One shape closes both ends of a vertical air tank, 6,000 a year. It joins a shell of 600 mm outside and 592 mm inside diameter, cut square, and the joint can be welded only from outside, so the head must line itself up and support the weld's root. Measured from the shell's edge, it may reach 250 mm outward. A 73 mm threaded sleeve is welded into its centre. At the bottom end three legs, 120 degrees apart, each bring 2 kN: one arm bears on the 600 mm outside diameter 30 mm from the shell's edge, the other under the end itself, 179 mm from the axis. At the top end a lifting lug pulls with 2.7 kN, 158 mm from the axis. Pressure is 11.5 bar, with 17.25 bar in test, and 1 mm may corrode away inside.

The pressure pushes each head off with 1.15 × π × 296² = 317 kN. A flat end would need about 23 mm of steel, so I draw a deep dish from 5 mm P355, with outside radii of 485 mm at the crown and 97 mm at the knuckle. At its thinnest, 4.7 mm less 1 mm of rust, the crown carries 1.15 × 483 / (2 × 3.7) = 75 MPa.

The straight side ends 36 mm from the shell's edge, just far enough for the legs' upright arms. Drawing thickens it to 5.7 mm.

Rolls then joggle the rim into a spigot of 591.5 mm, 0.25 mm clear of the bore on each side. It reaches 16 mm in and backs the weld all round. Its tip curls in by 1.9 mm to enter an oval shell. The shell's edge stops on the joggle's slope, which leaves an 11 mm groove to fill. The 73.4 mm centre hole is pierced after drawing, so that it stays round.

The model, in CadQuery:

```python
"""Head."""

from math import acos, asin, cos, degrees, radians, sin, sqrt
import cadquery as cq

TANK_R = 300
WALL = 4  # 86 MPa of hoop stress, 114 MPa with 1 mm rusted away
HEAD_T = 5  # the draw thins the crown to 4.7 at worst
SKIRT_T = 5.7  # and thickens the skirt
CROWN_R = 485
KNUCKLE_R = 97
SKIRT = 36  # from the shell's edge to the knuckle
CROWN_ANGLE = degrees(asin((TANK_R - KNUCKLE_R) / (CROWN_R - KNUCKLE_R)))
SPIGOT_L, SPIGOT_PLAY = 8, 0.25
SPIGOT_R = TANK_R - WALL - SPIGOT_PLAY
LEAD_R, LEAD_ANGLE = 20, 25  # its end turns in by 1.9, to find and round up an oval shell
JOGGLE_R = 8  # inside both bends
JOGGLE_ANGLE = degrees(acos(1 - (TANK_R - SPIGOT_R) / (2 * JOGGLE_R + SKIRT_T)))
GROOVE_W = (2 * JOGGLE_R + SKIRT_T) * sin(radians(JOGGLE_ANGLE)) - sqrt(JOGGLE_R**2 - (JOGGLE_R - SPIGOT_PLAY) ** 2)
CROWN = dict(hole=73.4)


def polar(center, radius, angle):
    """The point at a radius and an angle in degrees from a center."""
    return (center[0] + radius * cos(radians(angle)), center[1] + radius * sin(radians(angle)))


def dome(rim_z, inset=0, crown_inset=0):
    """The solid form of a head with a straight skirt down to rim_z, inset from its outside at the skirt and at the crown."""
    knuckle_z = SKIRT + inset - crown_inset
    crown_z = knuckle_z - (CROWN_R - KNUCKLE_R) * cos(radians(CROWN_ANGLE))
    return (
        cq.Workplane("XZ")
        .moveTo(TANK_R - inset, rim_z)
        .lineTo(TANK_R - inset, knuckle_z)
        .tangentArcPoint(polar((TANK_R - KNUCKLE_R, knuckle_z), KNUCKLE_R - inset, 90 - CROWN_ANGLE), relative=False)
        .tangentArcPoint((0, crown_z + CROWN_R - inset), relative=False)
        .lineTo(0, rim_z)
        .close()
        .revolve(360, (0, 0, 0), (0, 1, 0))
    )


def dish(rim_z):
    """A head with its port hole, cut off square at rim_z."""
    port = cq.Workplane("XY").circle(CROWN["hole"] / 2).extrude(TANK_R)
    return dome(rim_z).cut(dome(rim_z, SKIRT_T, HEAD_T)).cut(port)


# centers of the bends
shoulder = (TANK_R - SKIRT_T - JOGGLE_R, GROOVE_W)
root = polar(shoulder, 2 * JOGGLE_R + SKIRT_T, -JOGGLE_ANGLE)
lead_in = (SPIGOT_R - LEAD_R, -SPIGOT_L)

joggle = (
    cq.Workplane("XZ")
    # outside, down to the tip
    .moveTo(TANK_R, GROOVE_W)
    .threePointArc(
        polar(shoulder, JOGGLE_R + SKIRT_T, -JOGGLE_ANGLE / 2),
        polar(shoulder, JOGGLE_R + SKIRT_T, -JOGGLE_ANGLE),
    )
    .threePointArc(polar(root, JOGGLE_R, 180 - JOGGLE_ANGLE / 2), polar(root, JOGGLE_R, 180))
    .lineTo(SPIGOT_R, -SPIGOT_L)
    .threePointArc(polar(lead_in, LEAD_R, -LEAD_ANGLE / 2), polar(lead_in, LEAD_R, -LEAD_ANGLE))
    # inside, back up to the skirt
    .lineTo(*polar(lead_in, LEAD_R - SKIRT_T, -LEAD_ANGLE))
    .threePointArc(polar(lead_in, LEAD_R - SKIRT_T, -LEAD_ANGLE / 2), (SPIGOT_R - SKIRT_T, -SPIGOT_L))
    .lineTo(*polar(root, JOGGLE_R + SKIRT_T, 180))
    .threePointArc(
        polar(root, JOGGLE_R + SKIRT_T, 180 - JOGGLE_ANGLE / 2),
        polar(root, JOGGLE_R + SKIRT_T, 180 - JOGGLE_ANGLE),
    )
    .threePointArc(polar(shoulder, JOGGLE_R, -JOGGLE_ANGLE / 2), (TANK_R - SKIRT_T, GROOVE_W))
    .close()
    .revolve(360, (0, 0, 0), (0, 1, 0))
)

result = dish(GROOVE_W).union(joggle)
```
